Our pipe crawler runs nose first into ledges and rubble. It needs a bumper on the bow that takes the knock and helps it ride up; 400 a year.

Datum: the middle of the hull's lower front edge, x forward, z up. The front wall is flat, 120 mm wide. Under the bow is a recess 4 mm deep, 98 wide and 20 long, with three M4 threads upward at x -11, y 0 and ±34. Screw heads 2.2 mm high must stay above z 0, and so must the bumper. A lamp bar starts at z 66 and must stay uncovered. Reach no further than x 40, so that the crawler passes a manhole with some room.

The crawler weighs up to 13 kg and drives at 25 m/min, in sewage.

The knock is small: 0.5 x 13 x 0.42² = 1.1 J. A folded shell of 1.5 mm stainless 304 can take that with a small dent, needs no tooling at 400 a year and does not rust.

Springing alone is not enough. If all 17,000 mm³ of sheet ahead of the hull were bent to yield at 230 N/mm², it would store 17,000 x 230² / (6 x 200,000) = 750 N mm, or 0.75 J. The rest goes into the dent. The slope and the cheeks end 0.5 mm ahead of the front wall, so the shell soon leans on it. Held by its foot alone, it would fold at the foot's bend, which gives way at 230 x 94 x 1.5² / 4 = 12,200 N mm. With the knock 39 mm above it that takes 310 N, so 1.1 J would be spent within 4 mm, and the tip would still stand some 30 mm ahead of the hull. The wall's support makes the dent smaller than that.

From the foot a chin rises forward at 35 degrees, so rubble is pushed under the crawler instead of stopping it. Above it stands a 30 mm face, leaning 17 degrees, and then a slope back to the hull that ends near z 59, clear of the lamps. These bends have 8 mm inside radius, and the rounded tip reaches x 34.

Two cheeks fold back from the face and close the sides, 100 mm apart outside. The strip between them is 94 wide, which leaves 1.5 mm to each cheek, so nothing needs welding.

The foot lies against the recess's roof. 1.5 mm of sheet and 2.2 of screw head use 3.7 of its 4 mm. Slots with 1.5 mm of travel take up the scatter of the bends.

CAD program (CadQuery, mm):

```python
"""Nose guard."""

import math
import cadquery as cq

CLEAR = {2: 2.4, 2.5: 2.9, 3: 3.4, 4: 4.5, 5: 5.5}  # ISO 273 medium
SHEET = 1.5


def polar(r, angle):
    return r * math.cos(math.radians(angle)), r * math.sin(math.radians(angle))


REBATE = 4
GUARD_W, GUARD_STRIP, GUARD_R, GUARD_GAP = 100, 94, 8, 0.5
GUARD_TIP, GUARD_LEAN, GUARD_FACE, GUARD_CHIN, GUARD_FOOT = (35, 48), 17, 30, 35, 17  # tip from the hull's lower front edge
GUARD_FIX, GUARD_HOLES, GUARD_SLOT = -11, (-34, 0, 34), 1.5  # slots take up the bends' scatter


def bent(plane, path, t, r, width):
    """A sheet of thickness t and the given width, whose middle follows the path, with inside bend radius r."""
    ways = [(cq.Vector(*b) - cq.Vector(*a)).normalized() for a, b in zip(path, path[1:])]
    normals = [cq.Vector(-w.y, w.x) for w in ways]
    mitres = [normals[0], *((a + b) * (1 / (1 + a.dot(b))) for a, b in zip(normals, normals[1:])), normals[-1]]
    left, right = ([(cq.Vector(*p) + m * (side * t / 2)).toTuple()[:2] for p, m in zip(path, mitres)] for side in (1, -1))
    sheet = cq.Workplane(plane).polyline(right + left[::-1]).close().extrude(width)
    for k in range(1, len(path) - 1):
        inner, outer = (left, right) if ways[k - 1].cross(ways[k]).z > 0 else (right, left)
        for point, radius in ((inner[k], r), (outer[k], r + t)):
            middle = plane.toWorldCoords((*point, width / 2)).toTuple()
            sheet = sheet.edges(cq.selectors.NearestToPointSelector(middle)).fillet(radius)
    return sheet


def guard_path():
    """Middle of the guard's sheet, from the hull's lower front edge: top slope, face, chin, foot."""
    lean, chin = math.radians(GUARD_LEAN), math.radians(GUARD_CHIN)
    x, z = GUARD_TIP
    low = (x - GUARD_FACE * math.sin(lean), z - GUARD_FACE * math.cos(lean))
    foot = REBATE - SHEET / 2
    heel = (low[0] - (low[1] - foot) / math.tan(chin), foot)
    return [(GUARD_GAP, z + (x - GUARD_GAP) * math.tan(lean)), GUARD_TIP, low, heel, (-GUARD_FOOT, foot)]


top, tip, low, heel, _ = path = guard_path()
lean, y, leg = math.radians(GUARD_LEAN), (GUARD_W - SHEET) / 2, GUARD_R + SHEET / 2
up, back = cq.Vector(math.sin(lean), 0, math.cos(lean)), cq.Vector(-math.cos(lean), 0, math.sin(lean))
face = cq.Plane(origin=cq.Vector(tip[0], 0, tip[1]) - up * (leg + 0.5), xDir=back, normal=up * -1)
fold = 1.5 * SHEET  # the cheeks' bend ends so far behind the face's middle
brow = (tip[0] + back.x * fold, tip[1] + back.z * fold)
jaw = (cq.Vector(*low) - cq.Vector(*polar(fold / math.sin(math.radians(90 - GUARD_LEAN - GUARD_CHIN)), GUARD_CHIN))).toTuple()[:2]

cheek = (  # follows the blends of the nose
    cq.Workplane("XZ", origin=(0, SHEET - GUARD_W / 2, 0))
    .polyline([top, brow, jaw, heel, (GUARD_GAP, heel[1])])
    .close()
    .extrude(SHEET)
    .edges(cq.selectors.NearestToPointSelector((brow[0], -y, brow[1])))
    .fillet(GUARD_R)
)
slots = (
    cq.Workplane("XY", origin=(0, 0, REBATE))
    .pushPoints([(GUARD_FIX, hole) for hole in GUARD_HOLES])
    .slot2D(GUARD_SLOT + CLEAR[4], CLEAR[4])
    .extrude(-SHEET)
)
guard = (
    bent(cq.Plane.named("XZ", origin=(0, GUARD_STRIP / 2, 0)), path, SHEET, GUARD_R, GUARD_STRIP)
    .union(bent(face, [(leg, -y), (0, -y), (0, y), (leg, y)], SHEET, SHEET, GUARD_FACE - leg - 4))
    .union(cheek)
    .union(cheek.mirror("XZ"))
    .cut(slots)
)

result = guard
```
